Two of these close the ends of a linear motor slide, and one person lifts the 11 kg slide by them. Datum: bottom middle of the face against the base; z up, y to the right seen from the base.

- Base: 138 wide, 47.5 high. M5 threads at y/z ±55/16.5 and ±30/6.5; 5 mm dowels stand out 7 at 44.5/21.5 and -40.5/11.5. Nuts, 5.5 wide, must still enter its side slots at z 7.5.
- Top cover: 106 wide, lips down to z 68, eaves z 75.2, top z 80 and 85 wide. It rests at z 72 and ends 10.1 beyond the base; M4 from above at y ±24.5, 5 beyond the base.
- Two buffers, M5 studs, at y ±25, z 57. Together they push outwards with 3,000 N.
- An M4 earth lug outside.

We need 2,000 a year.

The knock decides this piece. About the bottom edge, 3,000 N at 57 mm loads each outer M5 screw with 3,000 × 57 / 38 = 4.5 kN. At the level of those screws the plate bends under 3,000 × 40.5 = 122 N·m.

I mill it from 6061-T6 plate, 12 mm thick. The finger pocket for lifting is 70 x 35 and 10 deep, which leaves a full-thickness column 35 mm wide on each side. Less the screws' counterbores, the columns see about 100 MPa, well under the alloy's yield.

The top is cut down to z 72 as a seat for the cover, with a 1.5 mm lip left round the cover's end, 0.4 mm clear of it. The ledges under the cover's lips lie at z 67, so that the cover rests on its seat alone.

Notches 7 deep and 6 high at z 7.5 let the nuts into the slots. The dowel holes are 5.2 wide and step down to 4.2, so a dowel cannot work its way out.

CAD program (build123d, mm):

```python
"""End plate. Its outer face is x = 0; the face against the base, the brief's datum, is x = 12."""

from build123d import *

PITCH = {3: 0.5, 4: 0.7, 5: 0.8, 6: 1.0}  # ISO metric coarse
CLEAR = {3: 3.4, 4: 4.5, 5: 5.5}  # ISO 273 medium
CBORE = {4: 8, 5: 10}
LEAD_IN = 0.3  # chamfer at the mouth of tapped holes and dowel holes
DOWEL_L = 16
DOWEL_DEPTH = 9
DOWEL_PLAY = 0.5
DOWEL_HOLE_D, DOWEL_VENT_D = 5.2, 4.2  # in the end plate: play for the holes' pitch, and a step that keeps the dowel in
BASE_L = 550
SLOT_Z = 7.5
COVER_W, COVER_FLAT_W, COVER_TOP, COVER_EAVE, COVER_LIP_Z = 106, 85, 80, 75.2, 68
COVER_SEAT_Z = 72
COVER_SCREW_X = 280
COVER_SCREW_Y = 24.5
COVER_TAP_DEPTH = 10
END_T, END_W, END_SHOULDER_Z, END_NECK_R, END_CORNER = 12, 140, 48, 5, 1.5
END_PROUD, END_LIP = 0.5, 1.5  # a lip stands round the end of the cover
END_LEDGE_Z = COVER_LIP_Z - 1
END_SEAT_W, END_SEAT_R = 94, 3  # the cover's seat
NOTCH_DEPTH, NOTCH_H = 7, 6  # lets the nuts into the T-slot
NOTCH_R = 1.5  # left by the cutter
GRIP_W, GRIP_H, GRIP_Z, GRIP_R, GRIP_DEPTH, GRIP_CHAMFER = 70, 35, 33.5, 5, 10, 1
END_SCREWS = [(55, 16.5), (30, 6.5), (-30, 6.5), (-55, 16.5)]
END_CBORE_DEPTH = 5.5
SMALL_HOLE_BESIDE, SMALL_HOLE_ABOVE = 10.5, 5  # from each screw; two take dowels, two are tapped for an earth lug
END_SMALL_HOLES = [(y - SMALL_HOLE_BESIDE, z + SMALL_HOLE_ABOVE) for y, z in END_SCREWS]
END_DOWELS, END_EARTH_TAPS, EARTH_TAP_DEPTH = END_SMALL_HOLES[0::2], END_SMALL_HOLES[1::2], 8
BUMPER_Y = 25
BUMPER_Z = 57
END_X = BASE_L / 2 + END_T
ON_Z = (Align.CENTER, Align.CENTER, Align.MIN)
FAR = (0, 1, 0)
BACK = (-1, 0, 0)
AHEAD = (1, 0, 0)


def facing(way, *point):
    """A place on a face whose outward normal is way."""
    return Plane(point, x_dir=FAR if way in (BACK, AHEAD) else AHEAD, z_dir=way).location


def drill_depth(d, depth):
    """Full-diameter depth of the core hole under a blind thread."""
    return depth + 2 * PITCH[d]


def tap(d, depth=None):
    """Tapped holes at the current locations; through if no depth is given."""
    CounterSinkHole(d / 2, d / 2 + LEAD_IN, depth, 90)
    if depth:
        Hole((d - PITCH[d]) / 2, drill_depth(d, depth))


def end_plate_outline():
    """Corners (y, z, radius) of the end plate."""
    side, neck, notch = END_W / 2, COVER_W / 2 + END_PROUD, END_W / 2 - NOTCH_DEPTH
    half = [
        (side - END_CORNER, 0, 0), (side, END_CORNER, 0),
        (side, SLOT_Z - NOTCH_H / 2, 0), (notch, SLOT_Z - NOTCH_H / 2, NOTCH_R), (notch, SLOT_Z + NOTCH_H / 2, NOTCH_R), (side, SLOT_Z + NOTCH_H / 2, 0),
        (side, END_SHOULDER_Z, 0), (neck, END_SHOULDER_Z, END_NECK_R), (neck, COVER_EAVE + END_PROUD, 0), (COVER_FLAT_W / 2, COVER_TOP + END_PROUD, 0),
    ]
    return half + [(-y, z, r) for y, z, r in reversed(half)]


corners = end_plate_outline()
with BuildPart() as plate:
    with BuildSketch(Plane.YZ) as outline:
        Polygon(*[(y, z) for y, z, r in corners], align=None)
        for y, z, r in corners:
            if r:
                fillet(outline.vertices().sort_by_distance((y, z, 0))[0], r)
    extrude(amount=END_T)
    with Locations((END_LIP + END_T / 2, 0, COVER_SEAT_Z)):  # rebate for the cover
        Box(END_T, END_W, COVER_TOP, align=ON_Z, mode=Mode.SUBTRACT)
    with BuildSketch(Plane.XY.offset(END_LEDGE_Z)), Locations(*[(END_LIP + END_T, side * (END_SEAT_W / 2 + END_T)) for side in (-1, 1)]):
        RectangleRounded(2 * END_T, 2 * END_T, END_SEAT_R)
    extrude(amount=COVER_SEAT_Z - END_LEDGE_Z, mode=Mode.SUBTRACT)
    with BuildSketch(Plane.YZ), Locations((0, GRIP_Z)):
        RectangleRounded(GRIP_W, GRIP_H, GRIP_R)
    extrude(amount=GRIP_DEPTH, mode=Mode.SUBTRACT)
    chamfer(plate.faces().sort_by(Axis.X)[0].inner_wires()[0].edges(), GRIP_CHAMFER)
    with Locations(*[facing(BACK, 0, y, z) for y, z in END_SCREWS]):
        CounterBoreHole(CLEAR[5] / 2, CBORE[5] / 2, END_CBORE_DEPTH)
    with Locations(*[facing(AHEAD, END_T, y, z) for y, z in END_DOWELS]):
        CounterSinkHole(DOWEL_HOLE_D / 2, DOWEL_HOLE_D / 2 + LEAD_IN, DOWEL_L - DOWEL_DEPTH + DOWEL_PLAY, 90)
        Hole(DOWEL_VENT_D / 2)
    with Locations(*[facing(BACK, 0, y, z) for y, z in END_EARTH_TAPS]):
        tap(4, EARTH_TAP_DEPTH)
    with Locations(*[facing(way, x, y, BUMPER_Z) for way, x in ((BACK, 0), (AHEAD, END_T)) for y in (-BUMPER_Y, BUMPER_Y)]):
        tap(5)
    with Locations(*[(END_X - COVER_SCREW_X, y, COVER_SEAT_Z) for y in (-COVER_SCREW_Y, COVER_SCREW_Y)]):
        tap(4, COVER_TAP_DEPTH)

result = plate.part
```
